Design the last intermediate gear of a micro servo, which spins on a fixed 1.0 mm steel pin in greased, damp air and passes on the highest tooth load in the train. Both mates share an axis 6.0 mm from the pin; with z from this gear's underside, the driver has 10 teeth (module 0.267, 20°, shift +0.35, tip radius 1.69, up to z 1.92) and is to be geared down 3.5:1 with 17 N at the teeth, and the driven wheel has 25 teeth (module 0.353, 22.5°, shift -0.3, tip radius 4.67, z 2.0 to 5.3), to be turned at 2.78:1 with 48 N. Another gear's end face lies at z -0.08 and a ceiling at z 6.2; the room's radius is 5.0 mm up to z 2.3 and 2.14 mm above. Yearly need: 300,000.

The ratios fix 35 teeth on the wheel and 9 on the pinion. I mould both and the bore in one shot of PBT-GF30, so they stay concentric and damp doesn't weaken the teeth.

The pinion is the hard part. With only 9 teeth its roots would be thin, so its profile is shifted outward by 0.3, matching the wheel's inward shift and keeping the 6.0 mm centres. It covers the mate's whole 3.3 mm face, and 0.73 mm of rim remains between tooth root and bore.

The wheel is 1.8 mm thick and stops 0.2 mm below the driven wheel, which overlaps it. Above the teeth a plain nose, 0.7 mm long, carries on to the thrust face, 0.08 mm under the ceiling.

The 1.05 mm bore runs on the pin as moulded. Three gates sit in dimples 0.3 mm deep near the axis, so their scars can't rub and the wheel fills evenly all round. Midway between the gates the melt joins last, so three weld lines still run out to the wheel's teeth.

CAD program (CadQuery, mm):

```python
"""Third gear."""

import math
import cadquery as cq

UPPER_SEAM = 14.5
TOWER_TOP = 23.4
TOWER_ROOF = 0.7
FIT = 0.05
TOWER_CEILING = TOWER_TOP - TOWER_ROOF
OUTPUT_X, PIN_X = -6.0, 0.0
WELL_DEEP = 0.2


def stage(centres, counts, pressure_angle, shift, pinion_radii, wheel_radii):
    """A pinion and its wheel, shifted by the same amount outward and inward."""
    module = 2 * centres / sum(counts)
    return (module, counts[0], pressure_angle, shift, *pinion_radii), (module, counts[1], pressure_angle, -shift, *wheel_radii)


_, THIRD_WHEEL = stage(PIN_X - OUTPUT_X, (10, 35), 20, 0.35, (1.115, 1.21, 1.69), (4.25, 4.4, 4.83))
THIRD_PINION, _ = stage(PIN_X - OUTPUT_X, (9, 25), 22.5, 0.3, (1.26, 1.43, 2.02), (3.93, 4.11, 4.67))
THINNING = 0.08  # each tooth is thinned by this share of the module for backlash
FIRST_FACE = 0.8
SECOND_FACE = 0.8
THIRD_FACE = 1.8
WHEEL_GAP = 0.2
END_FLOAT = 0.08
BORE_CHAMFER = 0.1
NOSE_LONG = 0.7  # above the output wheel the third gear goes on without teeth, to its thrust face
GATES = 3
WHEEL_GATE_R = 2.0
DIMPLE_D = 1.0
DIMPLE_DEEP = 0.3
FIRST_Z = UPPER_SEAM - WELL_DEEP + WHEEL_GAP
SECOND_Z = FIRST_Z + FIRST_FACE + WHEEL_GAP
THIRD_Z = SECOND_Z + SECOND_FACE + WHEEL_GAP
PIN_D = 1.0
PIN_PLAY = 0.05  # of the moulded bores that run on the pin


def polar(radius, degrees):
    return radius * math.cos(math.radians(degrees)), radius * math.sin(math.radians(degrees))


def teeth(module, count, pressure_angle, shift, root_r, foot_r, tip_r):
    """An involute gear with rounded roots and a tooth on +x."""
    pressure = math.radians(pressure_angle)
    base_r = module * count / 2 * math.cos(pressure)
    step = 360 / count

    def half_angle(radius):
        roll = math.acos(min(base_r / radius, 1))
        at_pitch = (math.pi / 2 + 2 * shift * math.tan(pressure) - THINNING) / count
        return math.degrees(at_pitch + math.tan(pressure) - pressure - math.tan(roll) + roll)

    start_r = max(base_r, foot_r)
    radii = [start_r + (tip_r - start_r) * share for share in (0, 0.15, 0.4, 0.7, 1)]
    foot_angle = half_angle(foot_r)
    outline = cq.Workplane("XY").moveTo(*polar(foot_r, -foot_angle))
    for middle in (k * step for k in range(count)):
        rising = [polar(r, middle - half_angle(r)) for r in radii]
        falling = [polar(r, middle + half_angle(r)) for r in reversed(radii)]
        if foot_r < start_r:
            outline = outline.lineTo(*rising[0])
        outline = (
            outline.spline(rising[1:], includeCurrent=True)
            .threePointArc(polar(tip_r, middle), falling[0])
            .spline(falling[1:], includeCurrent=True)
        )
        if foot_r < start_r:
            outline = outline.lineTo(*polar(foot_r, middle + foot_angle))
        outline = outline.threePointArc(
            polar(root_r, middle + step / 2), polar(foot_r, middle + step - foot_angle)
        )
    return outline.close()


wheel = THIRD_WHEEL
face = THIRD_FACE
pinion = THIRD_PINION
pinion_root_r = pinion[4]
high = TOWER_CEILING - END_FLOAT - THIRD_Z
bore_d = PIN_D + PIN_PLAY
nose = NOSE_LONG

bore_r = bore_d / 2
gear = (
    teeth(*wheel).extrude(face)
    .union(teeth(*pinion).extrude(high - nose))
    .union(cq.Workplane("XY").circle(pinion_root_r - FIT).extrude(high))
    .cut(cq.Workplane("XY").circle(bore_r).extrude(high))
)
gear = gear.edges(
    cq.selectors.BoxSelector((-1, -1, -0.1), (1, 1, 0.1), boundingbox=True)
).chamfer(BORE_CHAMFER)

dimples = (
    cq.Workplane("XY")
    .polarArray(WHEEL_GATE_R, 0, 360, GATES)
    .circle(DIMPLE_D / 2)
    .extrude(DIMPLE_DEEP)
)

result = gear.cut(dimples)
```
